- Anchors the lower end of the rod that keeps a robot's wrist level. It stands on a sliding carriage.
- Datum: the carriage's top face, the arm's pivot axis (88 above it) and the arm's middle plane.
- The rod's pin is 20 mm, 163.5 behind the pivot and 194 above the carriage.
- The rod's ball is centred 122 from the middle plane. With its spacer, it needs this part's inner face at 140.
- On the carriage, rows of screw heads leave only the strip from 122 to 158 free. The plate ends 152 behind the pivot, is 19 thick, and can be reached from below before it is mounted.
- Rod force: up to 4.2 kN, push or pull. The rod swings from 67 degrees, leaning back, to nearly flat, pointing forward; there the force is 3.5 kN.
- 60 a year, indoors.

A flat plate on edge fits the narrow strip. From its inner face at 140 it can be at most 18 thick before it meets the screw heads. I take 15 mm S235, laser-cut.

The foot is 105 long, from 45 to 150 behind the pivot. With the rod nearly flat, 3.5 kN at a height of 194 bends it with about 0.7 kN m. Its section modulus is 15 x 105² / 6 = 27,600 mm³, so that is 25 MPa. Three M8 screws come up through the carriage into the foot's edge, so no flange is needed.

The sides taper to an eye of 25 radius round the pin. The rod pulls 25.5 beside the plate's middle, which bends it sideways: 4.2 kN x 25.5 = 107 N m. Across the bore 30 mm of width is left, with a modulus of 1125 mm³, so the stress is 95 MPa. That is the weakest place. The bore is reamed to 20 for a close pin.

The model, in CadQuery:

```python
"""Rod horn. From the pivot axis x runs backward and y up, so the carriage's top is at y = -88.
The inner face, 140 from the arm's middle plane, lies on z = 0, and z runs outward."""

import math
import cadquery as cq


def along(point, length, angle):
    return point[0] + length * math.cos(math.radians(angle)), point[1] + length * math.sin(math.radians(angle))


def bearing_of(a, b):
    return math.degrees(math.atan2(b[1] - a[1], b[0] - a[0]))


def tangent(centre, r, point, side):
    """Where a line from the point touches the circle."""
    return along(centre, r, bearing_of(centre, point) + side * math.degrees(math.acos(r / math.dist(centre, point))))


PITCH = {3: 0.5, 4: 0.7, 5: 0.8, 6: 1, 8: 1.25, 10: 1.5, 12: 1.75, 16: 2, 20: 2.5}
LEAD_IN = 0.5  # chamfer at bores, spigots and pins
PIN_D = (15, 1452)
REAR_CRANK = along((0, 0), 195, 33)
RAIL_35 = dict(top=55)
CARRIAGE_T = 19
BED_Z = 1290
CARRIAGE_Z = BED_Z + RAIL_35["top"]
HORN_T, HORN_FOOT, HORN_SCREWS = 15, (45, 150), (57, 95, 138)
LEVEL_TIP = 25
EYE_BORE = 20


def tap(body, plane, spots, m, depth):
    """A blind thread, with its core drilled three pitches deeper."""
    core = round(m - PITCH[m] + 0.01, 1)
    return body.copyWorkplane(plane).pushPoints(spots).cboreHole(core, m, depth, depth + 3 * PITCH[m])


LUG_DROP = PIN_D[1] - CARRIAGE_Z - CARRIAGE_T

a, b = (HORN_FOOT[0], -LUG_DROP), (HORN_FOOT[1], -LUG_DROP)
horn = (
    cq.Workplane("XY")
    .moveTo(*a)
    .lineTo(*b)
    .lineTo(b[0], b[1] + 25)
    .lineTo(*tangent(REAR_CRANK, LEVEL_TIP, (b[0], b[1] + 25), 1))
    .threePointArc(
        along(REAR_CRANK, LEVEL_TIP, 90),
        tangent(REAR_CRANK, LEVEL_TIP, (a[0], a[1] + 25), -1),
    )
    .lineTo(a[0], a[1] + 25)
    .close()
    .extrude(HORN_T)
    .faces(">Z")
    .workplane(origin=(*REAR_CRANK, HORN_T))
    .cskHole(EYE_BORE, EYE_BORE + 2 * LEAD_IN, 90)
)
foot = cq.Workplane("XZ", origin=(0, -LUG_DROP, HORN_T / 2))
horn = tap(horn, foot, [(x, 0) for x in HORN_SCREWS], 8, 17)

result = horn
```
